Needed: the insulating collar of a 400 V hand plug, 50,000 a year, V-0. It joins a brass pin to a black grip that is moulded on afterwards. Heights are from the collar's underside.

- Pin: 3.5 mm diameter, entering from below and ending at 12.3 mm with a 0.5 mm chamfer. A 4.5 mm boss runs from 2.3 to 5.8 mm.
- Terminal: the collar enters a 7.8 mm guide bore, 7 mm deep and up to 0.15 mm out of line, and lands on its floor.
- Grip: its underside is at 8.2 mm. Outside it is 10 mm across up to 11.5 mm, 5.1 mm at 17.9 mm, and closed at 24.8 mm. Leave it walls of at least 1.2 mm.

The grip must stay on by shape under a 60 N pull. It also takes a 30 N sideways knock at 24.7 mm. Fingers on the grip need 6.3 mm of creepage from the pin. A plug that isn't home should catch the eye.

I mould the collar directly over the pin, so the boss locks it without a fastener. Red PA6 V-0 insulates, meets the flame class and catches the eye: 1.2 mm of it shows above the 7 mm bore with the plug home, and a wider band when the plug stands proud.

The body is 7.4 mm across, which leaves 0.2 mm all round for the 0.15 mm misalignment. Its 8.2 mm length gives about 9.9 mm of creepage to the grip. A 0.5 mm chamfer leads it into the bore.

Above that, a core rises 14.8 mm into the grip. It starts 6 mm across and closes over the pin's end with about 1 mm of plastic, so the joint with the grip reaches no metal. It then narrows to 2.6 mm and widens to a rounded 4.3 mm head that locks the grip. At the waist, 60 N gives 11 MPa. The core follows the grip's outline and leaves it 1.25 mm there.

The mould parts along the axis, which releases the waist without slides.

CAD program (build123d, mm):

```python
"""Collar, from its underside up; the pin is drawn from its tip, and the core from the top of the collar's body.

Below the collar, the pin's two seats carry cages of sprung leaves, which plug into holes in two current bars.
"""

from build123d import *

BAR_HOLE_D = 4.4  # H8, chamfered on both sides
BAR_PITCH = 12.8
CAGE_L = 5
BAND_D = 3.7  # a little sunk between the pin's shoulders
STRIP_T = 0.06
END_PLAY = 0.2  # lets the cage lengthen as its leaves flatten
LOWER_CAGE_Z = 6.1
CAGE_ZS = [LOWER_CAGE_Z, LOWER_CAGE_Z + BAR_PITCH]
SHAFT_D = 3.5
SHAFT_L = 25.2  # below the collar
END_CHAMFER = 0.5
PIN_L = 37.5
BOSS_D = 4.5  # knurled; anchors the pin in the collar
BOSS_Z = 27.5
BOSS_L = 3.5
SEAT_D = BAND_D - 2 * STRIP_T  # h8; the bands lie flat on it
SEAT_L = CAGE_L + END_PLAY
SEAT_ZS = [z + END_PLAY / 2 for z in CAGE_ZS]
SHOULDER_D = 3.9  # square to the seat; traps the cage and keeps the bars off its edges
SHOULDER_W = 0.15
SHOULDER_LEAD = (SHOULDER_D - SHAFT_D) / 2
SIDE_PLAY = 0.03  # in the bar's hole, until a leaf lies on the ridge
RIDGE_D = BAR_HOLE_D - 2 * (STRIP_T + SIDE_PLAY)  # h8; stops the leaves under a side load
RIDGE_L = 2.8
COLLAR_D = 7.4
COLLAR_L = 8.2
COLLAR_EDGE = 0.5
CORE_D = 6  # shuts the pin's end in, so that no joint leads from live metal to the fingers
CORE_WAIST_D = 2.6
CORE_HEAD_D = 4.8  # locks the grip on
CORE_L = 14.8
CORE_R = 0.5
BASE_H = 3.3
WAIST_H = 9.7
UP = (Align.CENTER, Align.CENTER, Align.MIN)


def seat_section():
    """One seat with its ridge and both shoulders, about its middle."""
    end = SEAT_L / 2
    foot = end + SHOULDER_W + SHOULDER_LEAD
    with BuildSketch() as section:
        with BuildLine():
            Polyline((0, 0), (0, foot), (SHAFT_D / 2, foot), (SHOULDER_D / 2, end + SHOULDER_W),
                     (SHOULDER_D / 2, end), (SEAT_D / 2, end), (SEAT_D / 2, RIDGE_L / 2))
            mirror(about=Plane.XZ)
            ThreePointArc((SEAT_D / 2, -RIDGE_L / 2), (RIDGE_D / 2, 0), (SEAT_D / 2, RIDGE_L / 2))
        make_face()
    return section.sketch


def make_pin():
    with BuildPart() as pin:
        Cylinder(SHAFT_D / 2, PIN_L, align=UP)
        chamfer(pin.edges().filter_by(GeomType.CIRCLE), END_CHAMFER)
        with BuildSketch(Plane.XZ):
            with Locations([(0, z) for z in SEAT_ZS]):
                add(seat_section())
        revolve(axis=Axis.Z)
        with Locations((0, 0, BOSS_Z)):
            Cylinder(BOSS_D / 2, BOSS_L, align=UP)
    return pin.part


def core_section():
    """The collar's waisted core, over which the grip is moulded."""
    with BuildSketch() as section:
        with BuildLine():
            Polyline((CORE_HEAD_D / 2, CORE_L), (0, CORE_L), (0, 0), (CORE_D / 2, 0), (CORE_D / 2, BASE_H))
            ThreePointArc((CORE_D / 2, BASE_H), (CORE_WAIST_D / 2, WAIST_H), (CORE_HEAD_D / 2, CORE_L))
        make_face()
        fillet([v for v in section.vertices() if min(v.X, v.Y) > CORE_R], CORE_R)
    return section.sketch


with BuildPart() as collar:
    Cylinder(COLLAR_D / 2, COLLAR_L, align=UP)
    chamfer(collar.edges().sort_by(Axis.Z)[0], COLLAR_EDGE)
    with BuildSketch(Plane.XZ):
        with Locations((0, COLLAR_L)):
            add(core_section())
    revolve(axis=Axis.Z)
    with Locations((0, 0, -SHAFT_L)):
        add(make_pin(), mode=Mode.SUBTRACT)

result = collar.part
```
